A rack power unit has an electronics module that is changed from the front while mains is live behind it. We need the part that locates the module and closes off its bay; 3,000 a year, indoors.

Datum: case front, underside, mid-width; mm.
- Bay opening: x 58.2 to 191.8. Floor top at z 1; the case's top flanges begin at z 41.65. The case is earthed steel, painted all over.
- Module body: x 60.4 to 181.2, back at y 24. Two pads behind the keys, at x 71.2, z 10.8 and 27.8, reach y 24.3.
- Hook on its left: 20 high about z 21.8, y 1.5 to 3.3, reaching x 55. It sets the module's height.
- Two lugs end at y 7, with M3 screws at x 187, z 9.1 and 34.5, reaching y 10.
- Connector: 26 × 7, centred at x 102.5, z 12.6, meets spring pins behind.
- Mains board: from y 28, underside at z 8, leads to z 6.6.

Key presses push the module backward, up to 20 N. A 12 mm test finger must not get through.

The job is a wall round the module's left, back and right that also gives it a seat. One folded strip of 1 mm DC01 steel does this. It is turret punched and zinc plated, so it stays conductive against earthed parts. It can be touched whenever the module is out, and on the floor's paint nothing would surely earth it, as the screws' heads sit in painted countersinks too. The case's designer is therefore asked to mask the top of the floor from paint under the whole of all three feet and 2 mm beyond their edges: x 45.1 to 62.1 and x 190.5 to 207.5, both at y 10.5 to 24.8, and x 72.1 to 180.5 at y 22.3 to 39.3. No paint then holds the feet off, and the screws pull them flat onto bare steel. Until the floor is masked so, the cradle is not surely earthed and must not go into use.

The left wall has a notch 20.3 mm high for the hook, which leaves 0.15 mm above and below and so sets the module's height. The back stands 0.3 mm behind the module body, where it meets the two pads and can take the push from the keys. The right wall turns inward at y = 7 mm to form the seat for the lugs. Two drawn collars behind the seat give the M3 screws 2.1 mm of thread.

The connector window is 28 × 9 mm, 1 mm clear all round and too low for a 12 mm finger. The top edge ends 0.3 mm under the case's flanges.

Three feet, one at each side and a long one at the back, lie on the floor. Four collars in them take screws from below, and the back foot passes under the mains board.

CAD program (CadQuery, mm):

```python
"""Module cradle."""

import cadquery as cq

HEIGHT = 43.65
MID = HEIGHT / 2
T, R = 1, 1  # sheet, inside bend radius
WALL_H = HEIGHT - T
NOTCH = R + T + 0.5
FLANGE = 12
BAY = (58.2, 191.8)
COLLAR_H = {3: 1.1, 4: 1.2}
MODULE_X = sum(BAY) / 2
FACE_T = 1.5
LOCKS = [(62, 12.7), (62, -12.7)]
SHELL_X = -4.2
SHELL_W = 120.8
SHELL_DEPTH = 22.5
LUG_DEPTH = 5.5
TONGUE_W = 20
TONGUE_T = 1.8
PCB = 1.6
FLOOR_POST = 8
PCB_TOP = FLOOR_POST + PCB
PLUG_AT, PLUG_SIZE, PLUG_PLAY = (-22.5, PCB_TOP + 3 - MID), (26, 7), 1
PLAY = 0.3
CRADLE_X = [MODULE_X + SHELL_X - SHELL_W / 2 - PLAY - T, BAY[1] + 1.7]  # outer faces
CRADLE_Y, CRADLE_FRONT, CRADLE_Z = FACE_T + SHELL_DEPTH + PLAY + T, 1.8, (T + NOTCH, WALL_H - T - PLAY)
SEAT_Y, SEAT_END = FACE_T + LUG_DEPTH, MODULE_X + LOCKS[0][0] - 3.6
TONGUE_NOTCH = (FACE_T + TONGUE_T + PLAY, TONGUE_W + PLAY)  # its bottom, and its height
FOOT_Y, BACK_FOOT_X = (12.5, CRADLE_Y - NOTCH), (CRADLE_X[0] + 15, CRADLE_X[1] - 15)  # the floor must be masked from paint under the feet, to earth them
CRADLE_SCREWS = [(CRADLE_X[0] - 7, sum(FOOT_Y) / 2), (CRADLE_X[1] + 7, sum(FOOT_Y) / 2), (80, CRADLE_Y + 7), (160, CRADLE_Y + 7)]


def fold(plane, span, outer, inner):
    """A bent sheet between two offsets from the plane, by the corners of its outer and inner sides."""
    depth = abs(span[1] - span[0])
    section = cq.Workplane(plane).workplane(offset=min(span))
    sheet = section.polyline(outer + inner[::-1]).close().extrude(depth)
    for side, radius in ((outer, R + T), (inner, R)):
        for x, y in side[1:-1]:
            middle = section.plane.toWorldCoords((x, y, depth / 2)).toTuple()
            sheet = sheet.edges(cq.selectors.NearestToPointSelector(middle)).fillet(radius)
    return sheet


def foot(plane, span, face, way):
    """A foot that bends outwards from a wall, by the wall's outer face."""
    back, end = face - way * T, face + way * FLANGE
    return fold(plane, span, [(back, MID), (back, T), (end, T)], [(face, MID), (face, 2 * T), (end, 2 * T)])


def collars(body, seat, points, d=3):
    """Drawn and tapped collars that rise from the sheet's face."""
    rings = seat.pushPoints(points).circle((d + T) / 2).extrude(COLLAR_H[d])
    holes = seat.pushPoints(points).circle(d / 2).extrude(COLLAR_H[d], both=True)
    return body.union(rings).cut(holes)


left, right = CRADLE_X
cradle = fold(
    "XY",
    CRADLE_Z,
    [(left, CRADLE_FRONT), (left, CRADLE_Y), (right, CRADLE_Y), (right, SEAT_Y), (SEAT_END, SEAT_Y)],
    [(left + T, CRADLE_FRONT), (left + T, CRADLE_Y - T), (right - T, CRADLE_Y - T), (right - T, SEAT_Y + T), (SEAT_END, SEAT_Y + T)],
)
for face, way in ((left, -1), (right, 1)):
    cradle = cradle.union(foot("XZ", (-FOOT_Y[0], -FOOT_Y[1]), face, way))
cradle = cradle.union(foot("YZ", BACK_FOOT_X, CRADLE_Y, 1))

plug = cq.Workplane(origin=(MODULE_X + PLUG_AT[0], CRADLE_Y - T / 2, MID + PLUG_AT[1])).box(
    PLUG_SIZE[0] + 2 * PLUG_PLAY, T, PLUG_SIZE[1] + 2 * PLUG_PLAY
)
tongue = cq.Workplane(origin=(left + T / 2, 0, MID)).box(T, 2 * TONGUE_NOTCH[0], TONGUE_NOTCH[1])
cradle = cradle.cut(plug).cut(tongue)

cradle = collars(cradle, cq.Workplane("XY", origin=(0, 0, 2 * T)), CRADLE_SCREWS)
cradle = collars(cradle, cq.Workplane("ZX", origin=(MODULE_X, SEAT_Y + T, MID)), [(z, x) for x, z in LOCKS])

result = cradle
```
